If the acetal nut of a bed actuator wears out or strips, this second nut must keep the patient from dropping and carry 6000 N. Until then it should not touch the screw's loaded flanks. The screw is Tr12 x 3, right-handed. Both nuts sit in the rod tube's M18 x 1 thread, which runs 29 mm in from the tube's end; the acetal one fills the first 20 mm. If a limit switch fails, the front face also runs against a hardened washer on the screw, 13.2 mm across. Expect grease and little movement between nut and tube. Yearly requirement: 100,000.

The nut works only after a failure, so strength matters and wear hardly does. Free-cutting steel turns fast from 18 mm bar, and both threads are cut in one chucking so that they run true to each other. That alone does not put the inner one in step with the acetal nut's: each turn of the nut in the tube shifts it by 3 - 1 = 2 mm against the screw's thread. So a threaded mandrel drives both nuts in and keeps them in step, and a thread-locking patch holds this one there.

It is 7 mm long, which fits the 9 mm left in the tube. That gives 2.3 turns with 1.4 mm of flank overlap: 6000 / 109 = 55 MPa, acceptable for an emergency.

The inner groove is widened by 0.3 mm on each flank, so the steel runs idle until the acetal has lost that much. The bore is 9.2 mm and clears the screw's root. Its edges stay square because a chamfer there would take away the face that the stop washer lands on. The outer edges have 0.7 mm chamfers to start the M18 x 1 thread.

The part in CadQuery (millimetres):

```python
"""Safety nut. It runs idle ahead of the acetal nut, and takes the load once that has worn or stripped."""

import math
import cadquery as cq

LEAD = 3
FLANK = 15
NUT_BORE = 9
NUT_MAJOR = 12.5
GROOVE_TIP = 0.96
BEARING_X = -78
WASHER_T = 4
SCREW_X = BEARING_X - WASHER_T
TUBE_FRONT = -318
TUBE_L = 228
CLIP_Z = 5
TUBE_REAR = TUBE_FRONT + TUBE_L
ROD_TURN = 33
ROD_THREAD = 18
NUT_SPIGOT = 20
NUT_FLANGE = 4
SAFETY_L, SAFETY_BORE, SAFETY_EDGE, SAFETY_PLAY = 7, 9.2, 0.7, 0.3  # under load the safety nut's flanks run this far clear of the screw's
ROD_REAR = TUBE_REAR - CLIP_Z - NUT_FLANGE
NUT_PHASE = LEAD * (0.5 + ROD_TURN / 360) + ROD_REAR - SCREW_X  # the nuts' thread lies in step with the screw's


def slope(degrees):
    return math.tan(math.radians(degrees))


def helical_groove(root_d, mouth_d, tip, flank, lead, turns):
    """A right-handed groove with straight flanks, starting on +x at z = 0."""
    wide = tip / 2 + abs(mouth_d - root_d) / 2 * slope(flank)
    turn = cq.Wire.makeHelix(lead, lead, root_d / 2).Edges()[0]
    path = cq.Wire.assembleEdges([turn.moved(cq.Location((0, 0, k * lead))) for k in range(turns)])
    return (
        cq.Workplane("XZ")
        .polyline([(root_d / 2, -tip / 2), (mouth_d / 2, -wide), (mouth_d / 2, wide), (root_d / 2, tip / 2)])
        .close()
        .sweep(cq.Workplane(obj=path), isFrenet=True, transition="transformed")
    )


def nut_groove(z0, z1, origin=0.0, play=0.0):
    """The nuts' thread from z0 to z1, for a piece that lies origin ahead of the rod's rear end."""
    groove = helical_groove(NUT_MAJOR, NUT_BORE - 0.4, GROOVE_TIP + 2 * play, FLANK, LEAD, math.ceil((z1 - z0) / LEAD) + 3)
    return groove.translate((0, 0, z0 - 2 * LEAD + (NUT_PHASE - origin - z0) % LEAD))


r, bore, edge = ROD_THREAD / 2, SAFETY_BORE / 2, SAFETY_EDGE
nut = (
    cq.Workplane("YZ")
    .polyline([(bore, 0), (r - edge, 0), (r, edge), (r, SAFETY_L - edge), (r - edge, SAFETY_L), (bore, SAFETY_L)])
    .close()
    .revolve(360, (0, 0, 0), (0, 1, 0))
    .cut(nut_groove(0, SAFETY_L, NUT_SPIGOT, SAFETY_PLAY))
)

result = nut
```
